A sweeper's roller throws litter up a curved guide inside a tunnel. This piece is one of the tunnel's two side walls.

Points are (back, up) in mm from the road below the flap's pivot:
- Flap pivot pin, 12 mm: (0, 240).
- Two M6 screws to the chassis: (220, 450) and (440, 450).
- Guide, 2 mm, welded between the walls, its underside along (−16, 224), (98, 400), (218, 500), (503, 596). Over its first 46 mm it stops 14 mm short of each wall, to clear the flap's pivot.
- Rear wall, 3 mm, welded in: front face at 503, from 104 to 615 up.
- Roller of 400 mm, standing on the road with its axis at (260, 200). It is drawn out sideways through the wall.
- A removable door covers that opening, with M6 screws at (40, 115), (480, 115), (465, 385) and (152, 395).
- Wet grit and flying stones inside. The walls carry the tunnel's weight.
- 600 a year.

Stones would chip any coating and wet grit would then rust the wall, so it is bare stainless 304, 3 mm thick. It is flat, so one laser-cut blank serves left and right.

The opening is a round-topped arch 416 mm wide, centred on the roller where it stands on the road. That gives the bristles 8 mm all round. It is open at the bottom, so the roller slides out along the ground and nobody lifts it.

The upper edge follows the guide 9 to 13 mm outside it, which leaves a ledge for the weld. At the back the wall runs 6 mm past the rear wall for the same reason. The lower edge stays 68 mm off the road.

The pivot hole is reamed to 12 mm. Four 9 mm holes take blind rivet nuts for the door, since 3 mm of sheet is too thin for a lasting M6 thread.

The model, in CadQuery:

```python
"""Tunnel side. y points back and z up; the origin is on the road, 520 mm ahead of the flap's pivot."""

import math
import cadquery as cq

CLEAR = {3: 3.4, 4: 4.5, 5: 5.5, 6: 6.6, 8: 9, 10: 11, 12: 13.5}
RIVET_NUT = {4: 6, 6: 9, 8: 11, 10: 13}
TUBE_H = 60
RAIL_Z = 450
RAIL_LOW = RAIL_Z - TUBE_H / 2
PIN_D = 12
ROLLER_Y = 800
ROLLER_Z = 230
ROLLER_D = 400
ROD_Y = 540
ROD_Z = RAIL_LOW - 36.5
TUNNEL_T = 3
TUNNEL_END = 1023
TUNNEL_TOP = 615
TUNNEL_SCREWS = (740, 960)
SIDE_LOW = 68
DOOR_WAY = 416
DOOR_SCREWS = ((560, 115), (1000, 115), (985, 385), (672, 395))
THROW = ((504, 224), (618, 400), (738, 500), (TUNNEL_END, 596))
FLAP_Y = 520
FLAP_Z = 240

ROLLER_REACH = (ROLLER_Y - ROD_Y, ROLLER_Z - ROD_Z)
ARM_L = math.hypot(*ROLLER_REACH)
ON_ROAD = (ROD_Y + math.sqrt(ARM_L ** 2 - (ROD_Z - ROLLER_D / 2) ** 2), ROLLER_D / 2)  # a new roller's axis where it touches

end, front = TUNNEL_END + TUNNEL_T + 6, FLAP_Y - 25
bends = [(y - 9, z + 9) for y, z in THROW[2:0:-1]]


def at_bend(edge):
    """Whether an edge across the sheet is at one of the two wide bends."""
    return bends[1][0] - 5 < edge.Center().y < bends[0][0] + 5


side = (
    cq.Workplane("YZ")
    .polyline([(front, SIDE_LOW), (end, SIDE_LOW), (end, TUNNEL_TOP), *bends, (FLAP_Y + 4, FLAP_Z + 36), (front, FLAP_Z + 22)])
    .close()
    .extrude(TUNNEL_T / 2, both=True)
)
side = side.edges("|X").filter(lambda e: not at_bend(e)).fillet(5)
side = side.edges("|X").filter(at_bend).fillet(20)

openings = (
    cq.Workplane("YZ")
    .pushPoints([(ON_ROAD[0], 0)])
    .slot2D(ROLLER_D + DOOR_WAY, DOOR_WAY, 90)  # the roller's way out
    .pushPoints([(FLAP_Y, FLAP_Z)])
    .circle(PIN_D / 2)
    .pushPoints([(y, RAIL_Z) for y in TUNNEL_SCREWS])
    .circle(CLEAR[6] / 2)
    .pushPoints(DOOR_SCREWS)
    .circle(RIVET_NUT[6] / 2)
    .extrude(TUNNEL_T, both=True)
)

result = side.cut(openings)
```
